Fitters check a toothed belt with a hand-held tension gauge, aimed through a hole in the belt's aluminium guard. The hole's rim needs a hard frame that the gauge can rest on.

- Guard: flat outer face 43 mm wide, wall 8 mm thick, hole 10 mm across. M3 threads 13 mm each side of the hole, along the belt.
- Screws available: M3 × 8. They must not reach the belt side of the wall.
- The gauge needs a clear view of at least 7 × 7 mm.
- A finger of 12 mm must not pass.
- Handled at each service; salt air and paint mist.
- Two plates a year.

A flat plate does this, laser-cut from 2 mm stainless 304. It resists the gauge's knocks better than the aluminium rim and needs no paint that would chip. The laser leaves sharp edges and burrs, which can cut a fitter's fingers. All edges, those of the window and the screw holes too, are therefore deburred and broken by 0.3 mm.

The window is 9 × 8 mm with 1.5 mm corners. It leaves the 7 × 7 mm view free and stops a 12 mm finger. The longer side lies along the belt.

Outside, the plate measures 36 × 14 mm with 3 mm corners. That leaves 3.3 mm of metal beyond each 3.4 mm screw hole and fits well within the guard's 43 mm face.

The 2 mm thickness also suits the screws: an M3 × 8 then enters the wall by 6 mm and ends 2 mm short of its inner side.

CAD program (CadQuery, mm):

```python
"""Sight plate."""

import cadquery as cq

CLEAR = {3: 3.4, 4: 4.5, 5: 5.5, 6: 6.6, 8: 9.0, 10: 11.0}
SIGHT_L = 36
SIGHT_W = 14
SIGHT_T = 2
SIGHT_SCREW = 13
SIGHT_EDGE = 0.3  # deburred and broken after laser cutting

window = cq.Workplane("XY").rect(9, 8).extrude(SIGHT_T).edges("|Z").fillet(1.5)

result = (
    cq.Workplane("XY")
    .rect(SIGHT_L, SIGHT_W)
    .extrude(SIGHT_T)
    .edges("|Z")
    .fillet(3)
    .cut(window)
    .faces(">Z")
    .workplane(origin=(0, 0, SIGHT_T))
    .pushPoints([(s * SIGHT_SCREW, 0) for s in (-1, 1)])
    .hole(CLEAR[3])
    .faces("<Z or >Z")
    .edges()
    .chamfer(SIGHT_EDGE)  # all edges of both faces
)
```
